The round plastic cover of a ceiling lamp's mount comes in two halves, each about 0.25 kg, that meet at two upright seams; this part joins them at one seam, near the top. The wall there is 2 mm thick, leans outward by 5 degrees and has an inside radius of 171.4 mm, measured square to the wall. Each half has a 3.4 mm hole, 3 degrees of arc from the seam. Only the outside can be reached once the cover is up, and a fitter must be able to take one half off for service. The cover carries nothing but itself and is wiped clean. A year's lamps take 1,000 of these.

Since nobody can hold a nut behind the wall, the threads have to be in this part. It is a strip of 5052 aluminium, 2 mm thick, 16 mm high and about 30 mm long, that lies against the inside of both halves.

It is laser cut and rolled to an outside radius of 171.4 mm, so it beds on the wall and doesn't pull the seam flat. Two M3 threads stand 6 degrees apart, one for each half, and are tapped in a jig. Two millimetres give four turns of M3 thread, enough for a cover half of 0.25 kg. The strap can stay screwed to one half while the other comes off. Inside the cover it needs no coating, only tumbled edges.

The part in OpenSCAD (millimetres):

```openscad
/* Canopy strap. */

$fn = 96;

CANOPY_D = 348;
CANOPY_FOOT_D = 324;
CANOPY_H = 135;
CANOPY_WALL = 2;
STRAP_T = 2;
STRAP_H = 16;
STRAP_Z = 121;
STRAP_ARC = 5;
STRAP_SCREW = 3;

CANOPY_LEAN = atan2((CANOPY_D - CANOPY_FOOT_D) / 2, CANOPY_H);
STRAP_R = (CANOPY_FOOT_D / 2 + STRAP_Z * tan(CANOPY_LEAN)) / cos(CANOPY_LEAN) - CANOPY_WALL;

function polar(radius, angle) = [radius * cos(angle), radius * sin(angle)];

function arc(radius, from, to) =
    [for (i = [0:$fn]) polar(radius, from + (to - from) * i / $fn)];

// Wound round the z axis, open for `gap` degrees to each side of x.
module strip(radius, t, height, gap) {
    linear_extrude(height = height, center = true)
        polygon(concat(
            arc(radius + t, gap, 360 - gap),
            arc(radius, 360 - gap, gap)
        ));
}

// A thread stands at its major diameter
module screw() {
    rotate([0, -90, 0])
        cylinder(d = 3, h = STRAP_R + 1);
}

difference() {
    strip(STRAP_R - STRAP_T, STRAP_T, STRAP_H, 180 - STRAP_ARC);
    for (a = [-STRAP_SCREW, STRAP_SCREW])
        rotate([0, 0, a])
            screw();
}
```
